- Stands a 20 mm antenna mast on a base plate on top of a field robot.
- Datum: the plate's top face and the mast's axis.
- The plate is 15 mm thick and tapped M10 right through on the axis. Four screw heads, 7.6 mm across and 2.2 mm high, lie at 10 mm across and 13 mm lengthwise from it.
- The mast's lower end sits at 45 mm height. It must come out for transport and not turn in use.
- A console with a 20.4 mm bore rests on top of one of the two, at 70 mm.
- A cover's end wall stands 20 mm from the axis.
- Load: 50 N sideways, 242 mm above the plate.
- Open air; two a year.

Everything lies on one axis, so this is a turned piece, in 6061-T6.

The M10 stud is 14.5 mm long and stays inside the plate. The moment is 50 x 242 = 12.1 N m. On the stud alone that would nearly reach yield at its 7.7 mm relief. The neck's 24 mm shoulder, pulled tight on the plate, takes it instead: 12.1 N m over 12 mm is about 1 kN of pull, or 22 MPa.

The neck can't be wider, for it clears the screw heads by 0.6 mm. It is 19 mm long, which gives the chuck a grip for the second clamping.

Above it the body is 36 mm across, 2 mm from the cover, and tapers to 26 mm at the top. The socket is 20.1 mm wide and 25 mm deep. An M4 set screw at 53 mm height locks the mast, with about 5 mm of wall for its thread.

The M10 thread's start decides which way that screw faces once the stud is tight. Toward the cover it has less than 10 mm in front of it, and a 2 mm hex key's short leg needs about 16 mm, so with a single hole the mast might not come out. The foot therefore has two M4 holes, opposite each other. The one screw goes into the hole that faces away from the cover, and the other stays empty. At worst both face sideways. There the key's long leg goes in alongside the cover, 20 mm from it, and the 16 mm short leg has room to turn.

CAD program (CadQuery, mm):

```python
"""Mast foot."""

import cadquery as cq

LEAD_IN = 0.4  # chamfer at the mouth of a seat and the end of a shaft
FOOT_STUD, FOOT_STUD_L, FOOT_NECK, FOOT_NECK_L, FOOT_D, FOOT_BAND, FOOT_TOP_D, FOOT_H = 10, 14.5, 24, 19, 36, 8, 26, 70
FOOT_RELIEF, FOOT_RELIEF_L = 7.7, 3
MAST_SOCKET = 20.1
SOCKET_DEEP = 25
FOOT_SCREW_Z = 53
FOOT_SCREW = 4

FOOT_LOWER = [(FOOT_STUD / 2 - 1, -FOOT_STUD_L), (FOOT_STUD / 2, 1 - FOOT_STUD_L), (FOOT_STUD / 2, -FOOT_RELIEF_L),
              (FOOT_RELIEF / 2, -FOOT_RELIEF_L), (FOOT_RELIEF / 2, 0), (FOOT_NECK / 2, 0), (FOOT_NECK / 2, FOOT_NECK_L),
              (FOOT_D / 2 - 1, FOOT_NECK_L), (FOOT_D / 2, FOOT_NECK_L + 1), (FOOT_D / 2, FOOT_NECK_L + FOOT_BAND)]

foot = (
    cq.Workplane("XZ")
    .polyline([(0, -FOOT_STUD_L), *FOOT_LOWER, (FOOT_TOP_D / 2, FOOT_H), (0, FOOT_H)])
    .close()
    .revolve(360, (0, 0), (0, 1))
)

# the mast's socket
foot = foot.faces(">Z").workplane(origin=(0, 0, FOOT_H)).hole(MAST_SOCKET, SOCKET_DEEP)
foot = foot.faces(">Z").edges(cq.selectors.RadiusNthSelector(0)).chamfer(LEAD_IN)

# the set screw goes into the one that is clear of the cover
screw_holes = cq.Workplane("YZ", origin=(0, 0, FOOT_SCREW_Z)).circle(FOOT_SCREW / 2).extrude(FOOT_D / 2, both=True)
foot = foot.cut(screw_holes)

result = foot
```
